- Foot of a post that holds clamping gear on a welding fixture.
- Datum: the post's free face, and its middle plane.
- The post is a plate 112 mm wide and 19 thick, standing on the foot. A gusset, 12.7 thick, stands against its other face, on the middle plane, and reaches out to 104.
- The fixture's base plate has four M12 threads, at 62 and 100 from the datum, 34 to either side.
- On two of the four posts, set screws push the foot sideways into its exact place before it is tightened. They act 9.5 mm above the base plate. Their blocks stand at 126, and 62 to one side.
- Worst load: two air pushers of 1.2 kN each act sideways, 467 and 155 mm up.
- 2,000 a year; spatter.

The pushers tip the post sideways with 1.2 × (467 + 155) = 750 N m. The foot turns about its long edge, 56 mm from the middle. Two screws then have a lever of 90 mm and two of 22, which gives about 4 kN for each far one. An M12 holds that easily.

So a plain plate does: 120 × 112 mm, as wide as the post, with 6 mm left to the set screws' blocks. At 19.05 mm thick it gives those screws an edge to meet at half its height, and it is heavy enough to weld to the post without much warping.

The four holes are 13.5 mm, which lets the foot move 0.75 each way while it is set. Dowels would prevent that. It is laser-cut from mild steel, drilled in a jig, and painted once the post is welded on.

The model, in CadQuery:

```python
"""Riser foot."""

import cadquery as cq

CLEARANCE = {3: 3.4, 4: 4.5, 5: 5.5, 6: 6.6, 8: 9, 10: 11, 12: 13.5, 16: 17.5, 20: 22}
JIG_PLATE = 19.05
RISER = (120, 56, 240)
RISER_SCREWS = [(62, -34), (62, 34), (100, -34), (100, 34)]


def make_riser_foot():
    return (
        cq.Workplane("XY")
        .box(RISER[0], 2 * RISER[1], JIG_PLATE, centered=(False, True, False))
        .edges("|Z")
        .fillet(2)
        .cut(
            cq.Workplane("XY")
            .pushPoints(RISER_SCREWS)
            .circle(CLEARANCE[12] / 2)
            .extrude(JIG_PLATE)
        )
    )


result = make_riser_foot()
```
